Design the wall of an electrical cabinet that faces away from the machine. It carries main switch, fan and air outlet, and the door's two welded hinges, at 170 above and below the middle.

Measure depth from the cabinet's back, height from the middle. The neighbouring sheet, 1.5 thick, is 500 high and 220 deep, with 3 mm outside radii at the back and the front, and lips that turn in 15 at the front, top and bottom. This wall closes its end and is welded on. The door's seal is 10 wide and runs 4 to 14 inside the outline.

The switch needs an opening 47 square and M3 threads at ±27.5 both ways. Fan and outlet each need 124 square and M3 threads at ±67; their frames are 148 square. The inverter inside gives off heat. All are fitted from outside. Workshop air, coolant mist. 300 a year.

Heat settles the layout. The fan sits low, at -165, and blows in; the outlet sits high, at +165, so the air passes the inverter on its way up. The switch lies between them. All three are centred at 110 in depth, where the 148 mm frames keep 36 from either edge.

The wall is 1.5 mm DC01, laser cut with its openings and bent once. Its rear corners follow the neighbour's 3 mm radius. A 15 mm lip at the front continues the seal's seat. It is 15.3 shorter at each end, because the neighbour's own lips already fill those corners. There the flat runs on as a tab to 220 in depth, over the last 15 mm at each end, with a 3 mm radius at the corner. If it stopped at 215.5, it would end 3 short of the back of those lips and leave a slot of 3 x 13.8 mm at each front corner, outside the seal, where coolant mist gets in to live parts. A 0.3 mm slit parts each tab from the bend, and runs on between the lips, under the seal. The seams round the two tabs are therefore welded shut, the slits over their whole length, and ground flush where the seal lies.

The devices go on from outside, and nobody can hold nuts behind them once the gear is in. Twelve 4.2 mm holes therefore take clinch nuts. The openings have 3 mm corner radii. About 80 mm of sheet remains between the switch's opening and each of the others, which keeps the wall stiff round the switch. It is coated after welding.

The part in CadQuery (millimetres):

```python
"""Cabinet rear."""

import cadquery as cq

SHEET = 1.5
BEND, CLINCH_HOLE = 2 * SHEET, 4.2

CABINET_H = 500
CABINET_D = 220
CABINET_LIP = 15
# Middles of the openings, on the outer face of the wall
FAN, MAIN_SWITCH, AIR_OUTLET = ((CABINET_D / 2, y) for y in (-165, 0, 165))
FAN_OPENING = 124

shoulder = CABINET_D - BEND - SHEET
inset = CABINET_LIP + 0.3

# It lies on its outer face, with its lip at x = depth; the lip is shorter by inset at each end.
wall = (
    cq.Workplane("XY")
    .box(CABINET_D, CABINET_H, SHEET, centered=(False, True, False))
    .edges("|Z")
    .fillet(BEND)
)
# Only a tab at each end runs on to the front, over the neighbour's lip; between them the flat ends at the shoulder
wall = wall.cut(
    cq.Workplane("XY", origin=(shoulder, 0, 0))
    .box(CABINET_LIP, CABINET_H - 2 * CABINET_LIP, 6, centered=(False, True, True))
)
lip = (
    cq.Workplane("XZ")
    .moveTo(shoulder, 0)
    .lineTo(CABINET_D - BEND, 0)
    .tangentArcPoint((CABINET_D, BEND), relative=False)
    .lineTo(CABINET_D, CABINET_LIP)
    .lineTo(CABINET_D - SHEET, CABINET_LIP)
    .lineTo(CABINET_D - SHEET, BEND)
    .tangentArcPoint((CABINET_D - BEND, SHEET), relative=False)
    .lineTo(shoulder, SHEET)
    .close()
    .extrude(CABINET_H / 2 - inset, both=True)
)
wall = wall.union(lip)

# Each opening, with the clinch holes for its screws around it
for place, half, screws in (
    (MAIN_SWITCH, 23.5, 27.5),
    (FAN, FAN_OPENING / 2, 67),
    (AIR_OUTLET, FAN_OPENING / 2, 67),
):
    opening = (
        cq.Workplane("XY")
        .box(2 * half, 2 * half, 6)
        .edges("|Z")
        .fillet(3)
        .translate((*place, 0))
    )
    holes = (
        cq.Workplane("XY", origin=(*place, 0))
        .rarray(2 * screws, 2 * screws, 2, 2)
        .circle(CLINCH_HOLE / 2)
        .extrude(SHEET)
    )
    wall = wall.cut(opening).cut(holes)

result = wall
```
